The metal leg of a scooter's side stand needs a soft end that grips the ground and that a toe can find to swing the stand out.

Take the leg stowed: x runs along it away from its pivot, y inboard toward the deck, z up, from the shoulder at the leg's end. A tang sticks out 9 mm along x. It is 6 mm wide and 5 mm thick, with a barb 7.2 mm wide 4 mm out, and its wide direction climbs 42 degrees from y toward z. The deck's wall is at y = 12.5, its standing surface at z = 14. The toe pushes down and outward.

With the stand down, the ground lies in the direction (0.65, 0.72, -0.24) in these same axes. The foot then carries at most the scooter's 38 N, on wet stone or warm asphalt. It must stay on without glue. 50,000 a year.

Grip on wet stone calls for rubber, and rubber also holds on a barb by itself. The socket is 5.8 x 4.8 mm and 9 mm deep, 0.2 mm tighter than the tang each way, and turned 42 degrees to match it. It is moulded without a recess for the barb, which bites into the wall.

The body is 12 mm thick, so it stays 6.5 mm clear of the deck. Seen from the side, it bends upward from the leg to z = 22. That is 8 mm above the standing surface, where a toe finds it.

Its end face slopes from (10, -5.5) to (21, 16). With the stand down, the inboard edge of that face meets the ground within about 5 degrees of flat, so the rubber beds along part of a 24 mm edge and not on a point alone. All outer edges are rounded to 1.2 mm. It is pressed in a shut mould, and a slide forms the socket.

CAD program (FreeCAD, mm):

```python
"""Stand foot."""

import FreeCAD as App
import Part
from FreeCAD import Vector

SPLAY = 42
LEG_T = 5
TANG = (6, 9)


def foot_socket():
    width = TANG[0] - 0.2
    height = LEG_T - 0.2
    box = Part.makeBox(TANG[1], width, height, Vector(0, -width / 2, -height / 2))
    return box.rotated(Vector(0, 0, 0), Vector(1, 0, 0), SPLAY)


profile = [(0, -5.5), (10, -5.5), (21, 16), (11.5, 22.5), (0, 5.5)]
points = [Vector(x, -6, z) for x, z in profile]
outline = Part.makePolygon(points + [points[0]])

foot = Part.Face(outline).extrude(Vector(0, 12, 0))
foot = foot.makeFillet(1.2, foot.Edges)
foot = foot.cut(foot_socket())

result = foot
Part.show(result)
```
